We need the outer side of a desk figure's left leg, 50 a year, and it should look cut from an old saw blade. The datum is the centre of its ankle face, x outward and z up. That face looks inward and rubs on a brass axle end 7.1 mm across, under an M3 screw sprung to 230 N, in a foot recess 8.4 mm wide that reaches 4.2 mm below the axis. The hip face is centred at x -3.1, z 41.3, tipped 12 degrees to look inward and slightly down, and sits on a 12 mm washer under an M4 screw clamped with 500 N. Both joints turn 15 degrees each way. When someone leans on the figure, 25 N runs down this piece. It lives indoors and is handled often.

The strip is 0.6 mm C45, 7 mm wide, laser-cut and bent four times, so that a tab lies flat on each joint and a nearly upright web stands outside them. Rounded tab ends of 3.5 mm radius clear the foot's recess as the ankle turns.

The web is about 5 mm off the line between the holes, so the 25 N bends it. Five notches at 4 mm pitch make the saw edge at the front. They are 2.0 mm deep after rounding and leave 5.0 mm of steel: 25 x 5 / (5.0 x 0.6² / 6) = 420 MPa. Soft sheet would fold there. The strip is therefore hardened to 44 HRC after bending, and the notch roots have a 0.5 mm radius so that no crack starts in a sharp corner.

Tumbling takes the burrs off an edge that fingers touch. Nickel plating and a bake finish it.

CAD program (CadQuery, mm):

```python
"""Left outer strip. The origin is on the desk, under the middle of the figure; the brief's datum, the centre of the ankle face, lies at x 35.7, y 0, z 16."""

import cadquery as cq

M3_HOLE = 3.4
M4_HOLE = 4.3
LEG_X = 31
HIP_Z, HIP_TILT = 57, 12
HIP_WASHER = (4.3, 12, 1)
HIP_SPRING, HIP_SQUEEZE = (4.2, 10, 0.6, 0.85), 0.19  # disc spring: bore, outside, thickness, free height; 500 N at that squeeze
BRACKET_T = 1.2
STRIP_T, STRIP_W, STRIP_BEND = 0.6, 7, 0.9
HIP_TAB = 6.6  # from the hip's axis to the strip's first bend
KNEES = {1: ((38.7, 48.7), (40.2, 23)), -1: ((26, 47.2), (21, 22.2))}  # x, z: outer strip 1, inner strip -1, whose lower step is eased to clear the die
ANKLE_Z, ANKLE_TAB = 16, 4.8
TEETH, TOOTH_PITCH, TOOTH_DEPTH, TOOTH_LAND, TOOTH_ROOT = 5, 4, 2.4, 0.8, 0.5  # the depth is to the corner that the root's radius rounds
ANKLE_W = 9.4
HIP = cq.Location((LEG_X, 0, HIP_Z)) * cq.Location((0, 0, 0), (0, 1, 0), -HIP_TILT)  # x along the screw, outward
WASHER_FACE = BRACKET_T / 2 + HIP_WASHER[2]  # from the bracket's middle
STACK = {1: WASHER_FACE, -1: WASHER_FACE + HIP_SPRING[3] - HIP_SQUEEZE}  # from there to the outer and the inner strip


def strip_line(which):
    """The middle line of a left leg's strip, from the hip's hole over four bends to the ankle's hole."""
    at_hip, ankle_x = which * (STACK[which] + STRIP_T / 2), LEG_X + which * (ANKLE_W + STRIP_T) / 2
    hip_points = [cq.Vector(*(HIP * cq.Location((at_hip, 0, z))).toTuple()[0]) for z in (0, -HIP_TAB)]
    return [*hip_points, *[cq.Vector(x, 0, z) for x, z in KNEES[which]],
            cq.Vector(ankle_x, 0, ANKLE_Z + ANKLE_TAB), cq.Vector(ankle_x, 0, ANKLE_Z)]


def saw_teeth():
    """The notches in a strip's front edge, each as left, right and root: along the web from its middle, and across."""
    mouth = (TOOTH_PITCH - TOOTH_LAND) / 2
    return [[(u - mouth, -STRIP_W / 2), (u + mouth, -STRIP_W / 2), (u, TOOTH_DEPTH - STRIP_W / 2)]
            for u in ((k - (TEETH - 1) / 2) * TOOTH_PITCH for k in range(TEETH))]


which = 1

line = strip_line(which)


def flat(origin, along):
    return cq.Plane(origin, along, along.cross(cq.Vector(0, 1, 0)))


ends = [(flat(line[0], line[1] - line[0]), M4_HOLE), (flat(line[-1], line[-2] - line[-1]), M3_HOLE)]

path = cq.Wire.makePolygon(line).fillet(STRIP_BEND + STRIP_T / 2)
part = (
    cq.Workplane(cq.Plane(line[0], (0, 1, 0), line[1] - line[0]))
    .rect(STRIP_W, STRIP_T)
    .sweep(cq.Workplane(obj=path))
)

for plane, hole in ends:
    part = part.union(cq.Workplane(plane).circle(STRIP_W / 2).extrude(STRIP_T / 2, both=True))
    part = part.cut(cq.Workplane(plane).circle(hole / 2).extrude(STRIP_T / 2, both=True))

notches = cq.Sketch()
for notch in saw_teeth():
    notches = notches.polygon([*notch, notch[0]])
notches = notches.vertices(">Y").fillet(TOOTH_ROOT).reset()

result = part.cut(
    cq.Workplane(flat((line[2] + line[3]) / 2, line[3] - line[2]))
    .placeSketch(notches)
    .extrude(STRIP_T, both=True)
)
```
